A lifting cylinder is held between two upright side plates, 82 high and 160 apart, and this part joins them to the rear face of the arm's head, a steel box tube 110 wide with 8 mm walls. The cylinder pushes the plates upward with 4.4 kN in all, up to 195 mm from the head's face. Inside the tube, whose walls are bored out to 96 mm there, stands a round hub 95.8 mm across, on the tube's axis, which leaves almost no room behind the middle of the face; 60 are needed a year.

An upward force so far out tries to pull the bracket's lower edge off the head. The moment is 4.4 x 195 = 860 Nm. Four of the six M8 screws therefore sit in a row 19 above the lower edge. With the plate pivoting on its top edge, 63 higher, they share 13.7 kN, or 3.4 kN each.

That row is at 23 and 37 either side of the middle. There the hub curves away, and screw tips that stand 2 mm inside the wall still clear it. Two more screws at 65 hold the top.

The side plates are welded to the plate's ends, beyond the screws, so each half is twisted by 430 Nm. At 20 thick and 82 high the shear is about 46 MPa. At 10 thick it would be near 170, above what S235 bears. The blank is laser-cut and the 9 mm holes are drilled in a jig.

CAD program (build123d, mm):

```python
"""Bracket back, drawn lying down: y runs up from its lower edge, and z = 0 lies on the head's face."""

from build123d import *

CLEAR = {5: 5.5, 6: 6.6, 8: 9, 10: 11}
BRACKET_H = 82
BRACKET_GAP = 160
BRACKET_BACK_T = 20
BRACKET_SCREWS = [*[(y, 19) for y in (-37, -23, 23, 37)], (-37, 65), (37, 65)]  # the lower row takes the pull; the tips pass beside the hub
Z = Vector(0, 0, 1)
UNDER = (Align.CENTER, Align.CENTER, Align.MAX)


def drill(d, depth, face, *spots):
    """Holes that enter at the spots, from the side that 'face' points to."""
    with Locations(*[Plane(spot, z_dir=face) for spot in spots]):
        Cylinder(d / 2, depth, align=UNDER, mode=Mode.SUBTRACT)


def block(x0, x1, y0, y1, z0, z1, mode=Mode.ADD):
    with Locations((x0, y0, z0)):
        Box(x1 - x0, y1 - y0, z1 - z0, align=Align.MIN, mode=mode)


with BuildPart() as part:
    block(-BRACKET_GAP / 2, BRACKET_GAP / 2, 0, BRACKET_H, 0, BRACKET_BACK_T)
    drill(CLEAR[8], BRACKET_BACK_T, Z, *[(*spot, BRACKET_BACK_T) for spot in BRACKET_SCREWS])

result = part.part
```
